Please design the motor pinion for a rotary table's servo drive. Measure along the shaft from the motor's mounting face.

The shaft is plain, 22 mm in diameter and 55 long, with no key. The driven gear has 93 teeth of module 1 at a 20 degree pressure angle, lies between 38 and 54 mm, and runs 62 mm from the motor's axis. The motor's plate can shift about 0.5 mm in its screw holes to set the mesh. A bought clamping collar is available: 28 bore, 48 outside, 15 wide, one M6 screw. The round room for it all is 56 mm across, and the motor's spigot fills the first 6 mm.

Torque is 7.2 N m, reversing, at 2,000 rpm in grease. Play must be very small, and the teeth cannot be ground. We build 60 a year.

At 62 mm between centres, module 1 and 93 teeth leave 31 for the pinion. Tooth load is 7.2/0.0155 = 465 N.

With no tooth grinding, accuracy has to survive hardening. The pinion is hobbed from 31CrMoV9 and then nitrided, which distorts little. Each gap is cut only 0.01 mm wider than half the pitch. Hobbing and nitriding can err by more than that, so the motor is shifted on assembly until the teeth run free with the least play.

The teeth are 18 mm wide and overlap the 16 mm gear by 1 mm at each side, with the pinion's end flush with the shaft's. The root circle is 28.5 mm, which leaves 3.25 mm of wall over the ground 22 mm bore.

The hub is 28 mm, to fit the collar. That is below the root circle, so the hob runs out over it. A 2 mm slit, 20 deep, lets the collar close the hub on the plain shaft. It ends 4 mm short of the teeth, so they stay round.

CAD program (build123d, mm):

```python
"""Pinion. z = 0 is the toothed end, flush with the shaft's end 55 mm from the motor's mounting face; z runs towards the motor."""

from math import acos, cos, degrees, dist, pi, radians, sin, tan
from build123d import *

def polar(r, angle):
    return r * cos(radians(angle)), r * sin(radians(angle))


PRESSURE_ANGLE = 20
GEAR_MODULE = 1
PINION_TEETH = 31
GEAR_BACKLASH = 0.01
PINION_L = 42
PINION_W = 18
PINION_BORE = 22
CLAMP_COLLAR, SLIT_W, SLIT_L = (28, 48, 15), 2, 20  # it closes the pinion's slit hub on the plain shaft


def broken(*corners):
    """A turned outline of (r, z); a third number chamfers that corner."""
    points = []
    for k, (r, z, *size) in enumerate(corners):
        if not size:
            points.append((r, z))
            continue
        for near in (corners[k - 1], corners[(k + 1) % len(corners)]):
            share = size[0] / dist((r, z), near[:2])
            points.append((r + share * (near[0] - r), z + share * (near[1] - z)))
    return points


def gear_blank(teeth, width, length, bore, hub):
    tip = GEAR_MODULE * (teeth / 2 + 1)
    return broken((tip, 0, 0.5), (tip, width, 0.5), (hub / 2, width), (hub / 2, length, 0.5), (bore / 2, length, 0.5), (bore / 2, 0, 0.5))


PINION = gear_blank(PINION_TEETH, PINION_W, PINION_L, PINION_BORE, CLAMP_COLLAR[0])
DOWN = (Align.CENTER, Align.CENTER, Align.MAX)
CUT = Mode.SUBTRACT


def turned(outline):
    with BuildPart() as body:
        with BuildSketch(Plane.XZ):
            Polygon(*outline, align=None)
        revolve(axis=Axis.Z)
    return body.part


def tooth_gap(teeth, width):
    """One involute gap of a spur gear, half a pitch from the x axis."""
    pitch_r = GEAR_MODULE * teeth / 2
    base_r = pitch_r * cos(radians(PRESSURE_ANGLE))
    root_r, tip_r = pitch_r - 1.25 * GEAR_MODULE, pitch_r + 1.1 * GEAR_MODULE
    start_r = max(base_r, root_r + 0.1 * GEAR_MODULE)

    def involute(r):
        return tan(acos(base_r / r)) - acos(base_r / r)

    def flank(r, side):
        return polar(r, 180 / teeth + side * degrees(pi / 2 / teeth + GEAR_BACKLASH / 2 / pitch_r + involute(max(r, base_r)) - involute(pitch_r)))

    with BuildPart() as gap:
        with BuildSketch():
            with BuildLine():
                for side in (-1, 1):
                    ThreePointArc(flank(start_r, side), flank(pitch_r, side), flank(tip_r, side))
                Polyline(flank(start_r, -1), flank(root_r, -1), flank(root_r, 1), flank(start_r, 1))
                Line(flank(tip_r, -1), flank(tip_r, 1))
            make_face()
        extrude(amount=width, dir=(0, 0, 1))
    return gap.part


def spur_gear(blank, teeth, width):
    gap = tooth_gap(teeth, width)
    with BuildPart() as gear:
        add(turned(blank))
        with PolarLocations(0, teeth):
            add(gap, mode=CUT)
    return gear.part


with BuildPart() as pinion:
    add(spur_gear(PINION, PINION_TEETH, PINION_W))
    with Locations((0, 0, PINION_L)):
        Box(SLIT_W, CLAMP_COLLAR[1], SLIT_L, align=DOWN, mode=CUT)

result = pinion.part
```
